We need a removable upright pin for the swinging shoes of a robot's bumper, 600 a year.

It sits in a 16 mm reamed hole through a horn of 25 mm steel plate, and carries a hub with a 16 mm bore, 59.8 mm long, that stands on the horn. It must not project below the plate, which runs 26 mm above the floor. The horn has an M8 thread at half its thickness, which runs from its nose to the hole and is open for a set screw.

Bumper force: up to 500 N sideways, 44 mm above the horn. The pin goes in from below once the bumper is in place. After years of dust and knocks it must still come out.

The pin works as a cantilever out of the horn: 500 N × 44 mm = 22 N m. That gives 55 MPa on 15.96 mm of diameter, and at most 82 MPa on the 14 mm left at the set screw, so C45 has ample reserve for harder knocks. I turn it and zinc it.

It is 85 mm long: 25 mm in the horn, flush below, and 60 mm for the hub.

A set screw on a plain pin raises a burr, and the burr jams the pin in its hole. So I turn a groove where the screw lands, 14 mm across its bottom and 8.4 mm wide, centred in the plate's thickness. The M8 screw drops into it and holds the pin both ways, and any burr stays below the surface. With the screw backed out, the pin can be pushed out up or down. Both ends have a 1 mm lead, and the upper one a centre hole.

The model, in CadQuery:

```python
"""Shoe pivot. Goes in from below, and can be pushed out either way."""

import cadquery as cq

FLOOR_T = 25
SHOE_PIN = 16
SHOE_HUB = (25, 60)
SHOE_GROOVE = (14, 8.4)  # in the pivot pin, for its set screw


def turned(*points):
    """Revolves the half section through the points (diameter, z) about z."""
    return (
        cq.Workplane("XZ")
        .polyline([(d / 2, z) for d, z in points])
        .close()
        .revolve(360, (0, 0), (0, 1))
    )


d, length, (neck, wide) = SHOE_PIN - 0.04, FLOOR_T + SHOE_HUB[1], SHOE_GROOVE
low, high = (FLOOR_T - wide) / 2, (FLOOR_T + wide) / 2
pin = turned((0, 0), (d - 2, 0), (d, 1), (d, low), (neck, low), (neck, high), (d, high), (d, length - 1), (d - 2, length), (5, length), (0, length - 2.5))

result = pin
```
